A small battery door on the side of a transport robot swings 85 degrees about an upright post. The post stands on a 4 mm steel floor plate over a 6.2 mm hole. The door's arm turns on it by a bronze bush, 8 mm in bore and 25 mm long, whose lower end must run 52 mm above the plate. Up to 20 mm above the plate, a rail passes 6 mm from the post's axis. The door is light, but somebody may lean on it when it is open, with about 50 N at 65 mm above the plate. The bush must lift off for repair. 1,000 robots a year take one each.

The rail limits the post to less than 12 mm in diameter, so I make it 10 mm, which leaves 1 mm of air. It is turned from free-cutting steel bar and zinc plated.

At 52 mm height it steps down to 7.96 mm. The shoulder carries the bush, and a groove just above the bush takes a snap-on clip, so the door comes off without disturbing the post. The whole post is 80 mm high.

An M6 thread, 11 mm deep, in its foot takes a screw from under the plate. That is also the post's weakest section: 50 N x 65 mm over 85 mm³ is 38 MPa, far below yield. The joint under it is weaker, for only the screw's clamping keeps the foot flat on the plate. The foot bears on a ring 9.4 mm across round the 6.2 mm hole, and its edge starts to lift if the screw clamps with less than 1.9 kN. Tightened to 6 N m, the screw gives about 5 kN.

The model, in FreeCAD:

```python
"""Door post. Its z is the height above the ground; the top of the floor plate, on which it stands, is at z = 30."""

import FreeCAD as App
import Part
from FreeCAD import Vector

HINGE_Z = 82
HINGE_L = 25
FLOOR_Z = 26
FLOOR_T = 4
FLOOR_TOP = FLOOR_Z + FLOOR_T
PITCH = {3: 0.5, 4: 0.7, 5: 0.8, 6: 1, 8: 1.25}


def turned(*points):
    """Revolves an outline of (radius, z) points about z."""
    corners = [Vector(r, 0, z) for r, z in points]
    face = Part.Face(Part.makePolygon(corners + corners[:1]))
    return face.revolve(Vector(0, 0, 0), Vector(0, 0, 1), 360)


def tap(d, depth, z):
    """Blind tapped hole upwards from z, drilled three pitches deeper than the thread."""
    core, bottom = round(d - PITCH[d] + 0.01, 1) / 2, z + depth + 3 * PITCH[d]
    return turned((0, z), (d / 2, z), (d / 2, z + depth), (core, z + depth), (core, bottom), (0, bottom + 0.6 * core))


DOOR_CLIP_Z = HINGE_Z + HINGE_L + 0.4
DOOR_POST_PROFILE = [(0, FLOOR_TOP), (4.7, FLOOR_TOP), (5, FLOOR_TOP + 0.3), (5, HINGE_Z), (3.98, HINGE_Z), (3.98, DOOR_CLIP_Z + 2.3), (3.5, DOOR_CLIP_Z + 2.8), (0, DOOR_CLIP_Z + 2.8)]


def make_ring(outside, bore, length, z):
    base = Vector(0, 0, z)
    return Part.makeCylinder(outside / 2, length, base).cut(Part.makeCylinder(bore / 2, length, base))


post = turned(*DOOR_POST_PROFILE)
post = post.cut(make_ring(10, 6, 0.75, DOOR_CLIP_Z))  # DIN 6799 clip
post = post.cut(tap(6, 11, FLOOR_TOP))

result = post
Part.show(result)
```
